On our robot car the camera hangs on a thin front panel that needs backing up from the deck. Datum: ground midway between the axles, x forward, mm.

The panel is 1.52 thick. Its outer face leans back 20° from x 107.4, z 69.7, and two M3 screws come through it 12 up the slope, at y ±9.2. Nuts of the camera's hinges stick out behind it from 19 up the slope. The deck's top is at z 68.5, with M3 nuts at x 94, y ±19. Between these lies a cable opening with rubber edging, x 70 to 96, y ±13, which must stay free.

Hand-tilting the camera brings 0.2 N·m. The panel's position varies by about half a millimetre from bending, so allow for that fore and aft. 2,000 a year; hidden, dry.

The stay ties a leaning panel to a level deck, so it is a small bracket bent to that angle from 1.52 mm 5052. Two feet instead of one keep the cable opening free: they stand from y 14 to 24 on each side, 1 mm outside the rubber edging. Both are bent in one stroke.

The upright plate is 48 mm wide and lies flat against the back of the panel. It stops 17 mm up the slope, below the hinge nuts. Between the feet its lower edge is raised, so it doesn't rub on the deck.

The panel's screws come from the front, where no one can hold a nut behind, so the plate has two 4.2 mm holes for clinch nuts. The feet have slots, 3.4 mm wide and 4.6 mm long, which give 0.6 mm each way for the panel's bending tolerance. The stay goes on before the panel, with the screws in its feet left just loose enough for it to slide. They are tightened once the panel's two screws are tight, from behind and with an offset screwdriver, because the camera and its hinges then stand over them.

CAD program (build123d, mm):

```python
"""Cowl stay."""

from math import copysign, cos, radians, sin
from build123d import *

SKIN = 1.52
CLEAR = {2: 2.2, 2.5: 2.8, 3: 3.4, 4: 4.3}  # clearance holes
CLINCH_HOLE = 4.2  # for M2.5 and M3 self-clinching nuts
SLOT_PLAY = 1.2  # of screw holes that take up the tolerance of bends
AXLE_X = 80
TUB_TOP = 67
DECK_Z = TUB_TOP + SKIN
COWL_X = 107.4
COWL_Z = 69.7
COWL_LEAN = 20
COWL_SCREW_Y, COWL_SCREW_UP, STAY_SCREW = 9.2, 12, (94, 19)
LEFT = (0, 1, 0)
SIDES = (1, -1)


def level(z):
    return Plane.XY.offset(z)


COWL = Plane(origin=(COWL_X, 0, COWL_Z), x_dir=LEFT, z_dir=(cos(radians(COWL_LEAN)), 0, sin(radians(COWL_LEAN))))
COWL_FRONT_SEATS = [Location(COWL) * Pos(s * COWL_SCREW_Y, COWL_SCREW_UP) for s in SIDES]
STAY_SEATS = [Pos(STAY_SCREW[0], s * STAY_SCREW[1], DECK_Z + SKIN) for s in SIDES]


def panel(plane, t, points, windows=(), radius=1):
    """One flat of a sheet piece, about its middle plane. Corners (u, v) are rounded by radius; (u, v, r) has its own."""
    with BuildSketch(plane.offset(-t / 2)) as flat:
        with BuildLine():
            FilletPolyline(*[p[:2] for p in points], radius=[p[2] if len(p) > 2 else radius for p in points], close=True)
        make_face()
        for window in windows:
            with BuildLine():
                FilletPolyline(*[p[:2] for p in window], radius=[p[2] if len(p) > 2 else 0.5 for p in window], close=True)
            make_face(mode=Mode.SUBTRACT)
    extrude(flat.sketch, t, dir=plane.z_dir)


class Bend:
    """The bend between two flats, given by their middle planes: from abreast of a to abreast of b, hollow toward inside."""

    def __init__(self, first, second, t, a, b, inside):
        n1, n2 = (p.z_dir * copysign(1, (Vector(inside) - p.origin).dot(p.z_dir)) for p in (first, second))
        line = Plane(first.origin + n1 * 1.5 * t, z_dir=n1).intersect(Plane(second.origin + n2 * 1.5 * t, z_dir=n2))
        way = n1.cross(n2).normalized()
        self.ends = [line.position + way * (Vector(p) - line.position).dot(way) for p in (a, b)]
        self.section = Face(Wire.make_polygon([self.ends[k] - n1 * r for k, r in ((0, t), (1, t), (1, 2 * t), (0, 2 * t))]))
        self.axis, self.angle, self.t = Axis(self.ends[0], way), n1.get_angle(n2), t

    def on(self, plane):
        """Its two ends in a flat's outline."""
        return [(p.X, p.Y, 0) for p in map(plane.to_local_coords, self.ends)]

    def let_in(self, plane, edge, ends=(True, True)):
        """Its ends with a relief beside each, out to the flat's edge, which runs at v = edge"""
        (u0, v, _), (u1, _, _) = self.on(plane)
        w, root, r = copysign(self.t, u1 - u0), v - copysign(1.5, edge - v), 0.4 * self.t
        before = [(u0 - w, edge, 0.5), (u0 - w, root, r), (u0, root, r)] if ends[0] else []
        after = [(u1, root, r), (u1 + w, root, r), (u1 + w, edge, 0.5)] if ends[1] else []
        return [*before, (u0, v, 0), (u1, v, 0), *after]


def form(*bends):
    for bend in bends:
        revolve(bend.section, bend.axis, bend.angle)


def pierce(seats, d, reach=5):
    with Locations(*seats):
        Hole(d / 2, reach)


def slot(seats, d, t):
    """Holes in a level flat, drawn out fore and aft."""
    with BuildSketch(level(seats[0].position.Z)) as slots, Locations(*[tuple(s.position)[:2] for s in seats]):
        SlotOverall(d + SLOT_PLAY, d)
    extrude(slots.sketch, t, both=True, mode=Mode.SUBTRACT)


t, (x, y) = SKIN, STAY_SCREW
plate, foot = COWL.offset(-SKIN - t / 2), level(DECK_Z + t / 2)
heel = Bend(plate, foot, t, (0, 5 - y, 0), (0, -5 - y, 0), (AXLE_X, 0, DECK_Z + 10))
(a, b), (c, d), top = heel.on(plate), heel.on(foot), COWL_SCREW_UP + 5
with BuildPart() as stay:
    panel(plate, t, [(0, a[1] + 2, 0), (a[0], a[1] + 2), a, b, (b[0], top, 4), (0, top, 0)])
    panel(foot, t, [c, d, (x - 5, d[1], 2), (x - 5, c[1], 2)])
    form(heel)
    mirror(about=Plane.XZ)
    pierce(COWL_FRONT_SEATS, CLINCH_HOLE)
    slot(STAY_SEATS, CLEAR[3], t)

result = stay.part
```
